- Job: carries a small sprue gripper and its elbow joint from a robot's tool frame.
- Held anywhere along its length by a standard 14 mm tooling clamp; at least 80 mm must be available.
- At the outer end it takes the elbow's knuckle: a round spigot 10.32 mm across and 16 mm long, pressed in for good, with a 21 x 16 mm flange that seats on the end face. The spigot has a straight knurl, 10 mm long and 0.15 mm deep, and a 0.5 mm radius at its root under the flange.
- Load: 20 N sideways, acting up to 90 mm beyond the outer end.
- The complete gripper set must stay light, as the robot accelerates at 20 m/s².
- Surroundings: 5 to 60 °C, plastic dust and release spray.
- 1,500 a year.

The clamp fixes the outside at 14 mm, so wall and length are left to choose. I take drawn 6061 tube with a 10 mm bore. It weighs about 18 g at 90 mm, half of what solid bar would. Clamped at its far end, it sees 20 N × 180 mm / 199 mm³ = 18 MPa, which is little for this alloy.

The length of 90 mm gives the clamp some choice of position. The tube is faced at both ends, and one end is reamed to 10.3 mm for the spigot, a press fit of 0.02 mm on the plain part; the knurl bites into the seat and keys the spigot against turning. The seat is 18 mm deep, so the 16 mm spigot never bottoms and the flange sits firmly on the end. That leaves 1.85 mm of wall around the press fit. A 0.5 mm chamfer at the mouth leads the spigot in and clears the radius at its root; the other edges are broken for handling. The outside is anodised black.

The model, in build123d:

```python
"""Arm."""

from build123d import *

BREAK = 0.3                     # chamfer at mouths and edges
LEAD = 0.5                      # chamfer that leads a fit in
ARM_D = 14                      # for the standard 14 mm tooling clamp
ARM_L, ARM_BORE, ARM_SEAT, ARM_SEAT_L = 90, 10, 10.3, 18


def section(points):
    """Half the section of a round piece about z, from (radius, z) points."""
    with BuildSketch(Plane.XZ) as half:
        Polygon(*points, align=None)
    return half.sketch


r, bore, seat = ARM_D / 2, ARM_BORE / 2, ARM_SEAT / 2
with BuildPart() as arm:
    revolve(section([(seat + LEAD, 0), (r - BREAK, 0), (r, -BREAK), (r, LEAD - ARM_L), (r - LEAD, -ARM_L), (bore + BREAK, -ARM_L),
                     (bore, BREAK - ARM_L), (bore, -ARM_SEAT_L), (seat, -ARM_SEAT_L), (seat, -LEAD)]), Axis.Z)

result = arm.part
```
